This hollow shaft carries the motor's rotor in a robot joint and drives the gear, at up to 3,030 rpm and 3 Nm. Positions in mm from the rear bearing's front face, plus to the rear:
- Rear bearing 30 × 42 × 7, at 0 to 7, fixed both ways against thrust.
- Front bearing, same size, at −76 to −69.
- Gear's wave generator, bore 32, at −69 to −58, with a 3 × 3 × 8 key centred at −63.5.
- Rubber seal lip, 35 diameter, at −36 to −32.
- Rotor, bore 36.06, bonded, at −27 to −6, fitted from the front.
- Brake stack, bore 28 with a driving flat 13.15 from the axis, at 9 to 15.5, pressed forward by a 200 N spring; then a 1.5 circlip.
- Encoder ring, bore 27.03, at 18 to 21, with a set screw on the flat's side.
- A 22 diameter tube passes through and turns at another speed.

Everything has to slide on from one end or the other, so the diameters fall both ways from a 38 mm collar behind the rotor. Rotor, wave generator and front bearing come from the front; rear bearing, brake and encoder ring from the rear.

The 23 mm bore leaves 0.5 mm round the tube. That makes the wall only 1.6 mm at the flat, yet 3 Nm causes about 2 MPa there. Strength is not the issue; wear is. The seal lip runs at 317 rad/s × 17.5 mm = 5.6 m/s, so the shaft is 42CrMo4, turned and milled, then hardened and ground. The front edge of the lip's 35 mm land has only a 0.2 mm chamfer, which on its own can cut the lip as it slides on. The usual lead for a 35 mm seal is 1.5 mm deep, down to 32 mm, which would take the wave generator's whole shoulder. A lead of 0.8 mm would stop at 33.4 mm, where the lip can still catch, and leave only 0.7 mm of shoulder. So the shaft enters the seal under a smooth fitting sleeve, put on from the front before the key: 35.2 mm across where it meets the shoulder, tapering to under 32 mm at a nose beyond the shaft's end. It comes off at the front.

A shoulder in front of the rear bearing and a 0.85 mm ring groove behind it fix the bearing both ways. A second groove takes the brake's circlip. One flat, 13.1 mm from the axis, runs to the end: it drives the washers and receives the encoder's set screw.

The part in CadQuery (millimetres):

```python
"""Large motor shaft. +z points to the rear; the rear bearing's front face, the brief's zero, is at z = 5."""

import math
import cadquery as cq

PRESS = 0.01


class LARGE:
    r = 58
    floor, deck = -24, 3
    # strain wave unit, size 25, with its crossed roller bearing
    gear_face = -64
    spline_width = 10
    # frameless motor and hollow shaft
    stack = (-21.5, -1.5)
    rotor_seat, seal, cam_seat, key = 18, (17.5, 21), 16, (3, 8)
    bearing, brake_seat, shaft_bore = (15, 21), 14, 11.5

    # brake, encoders and board
    class clip:  # DIN 471, 28
        width, root = 1.5, 13.3


REAR_PLATE = 5
BEARING_WIDTH = 7


class SPIRAL_RING:
    thick, depth, play = 0.8, 0.5, 0.05


class REAR:
    bearing, lip, washer, clip, code_seat, shaft_end = -3, 4, 6, 12.5, 15, 18


def rear(s, height=0.0):
    return s.deck + REAR_PLATE + height


def chamfered(profile):
    """The corners of a profile of (r, z) or (r, z, chamfer)."""
    corners = []
    for k, (r, z, *size) in enumerate(profile):
        for other in (profile[k - 1], profile[(k + 1) % len(profile)]) if size else ():
            share = size[0] / math.dist((r, z), other[:2])
            corners.append((r + (other[0] - r) * share, z + (other[1] - z) * share))
        if not size:
            corners.append((r, z))
    return corners


def section(profile):
    """A half section, to be revolved about z."""
    plane = cq.Plane(origin=(0, 0, 0), xDir=(-1, 0, 0), normal=(0, 1, 0))
    return cq.Workplane(plane).polyline(chamfered(profile)).close()


def sleeve(inner, outer, low, high):
    return [(inner, low), (outer, low), (outer, high), (inner, high)]


def motor_shaft_profile(s):
    """From the front: bearing, wave generator, seal land, rotor and its collar, bearing, brake, encoder ring."""
    # The seal land's front edge has no lead, as it is the wave generator's shoulder: a fitting sleeve takes the lip over it
    start, journal = s.gear_face - BEARING_WIDTH + 0.5, s.bearing[0] + PRESS / 2
    steps = [(journal, s.gear_face), (s.cam_seat + PRESS, s.gear_face + s.spline_width + 1), (s.seal[0], s.floor + 1), (s.rotor_seat, s.stack[1] + 0.5),
             (s.rotor_seat + 1, rear(s, REAR.bearing - 1)), (s.bearing[0] + 1.5, rear(s, REAR.bearing)), (journal, rear(s, REAR.washer)),
             (s.brake_seat, rear(s, REAR.code_seat)), (s.brake_seat - 0.5, rear(s, REAR.shaft_end))]
    radii = [0, *(r for r, _ in steps), 0]
    profile = [(s.shaft_bore, start, 0.3)]
    for before, (r, end), after in zip(radii, steps, radii[2:]):
        profile += [(r, start, 0.2) if r > before else (r, start), (r, end, 0.2) if r > after else (r, end)]
        start = end
    return [*profile, (s.shaft_bore, start, 0.3)]


def shaft_grooves(s):
    """Root radius and both flanks of the grooves for the fixed bearing's ring and the brake's circlip."""
    return [(s.bearing[0] - SPIRAL_RING.depth, rear(s, REAR.lip), rear(s, REAR.lip + SPIRAL_RING.thick + SPIRAL_RING.play)),
            (s.clip.root, rear(s, REAR.clip - 0.1), rear(s, REAR.clip + s.clip.width))]


def shaft_flat(s):
    """From the axis to the flat that drives the friction washers and takes the code ring's set screw."""
    return s.brake_seat - 0.9


def key_seat(s):
    """The floor of the wave generator's keyseat (DIN 6885)."""
    return (s.cam_seat - 0.6 * s.key[0], 0, s.gear_face + (s.spline_width + 1) / 2)


def key(s):
    width, length = s.key
    return cq.Workplane("YZ", origin=key_seat(s)).slot2D(length, width, 90).extrude(width)


s = LARGE

part = section(motor_shaft_profile(s)).revolve(360, (0, 0, 0), (0, 1, 0))
for root, low, high in shaft_grooves(s):
    part = part.cut(section(sleeve(root, root + 1, low, high)).revolve(360, (0, 0, 0), (0, 1, 0)))
part = part.cut(
    cq.Workplane("XY", origin=(shaft_flat(s) + 2, 0, rear(s, REAR.washer)))
    .box(4, s.r, REAR.shaft_end, centered=(True, True, False))
)
part = part.cut(key(s))

result = part
```
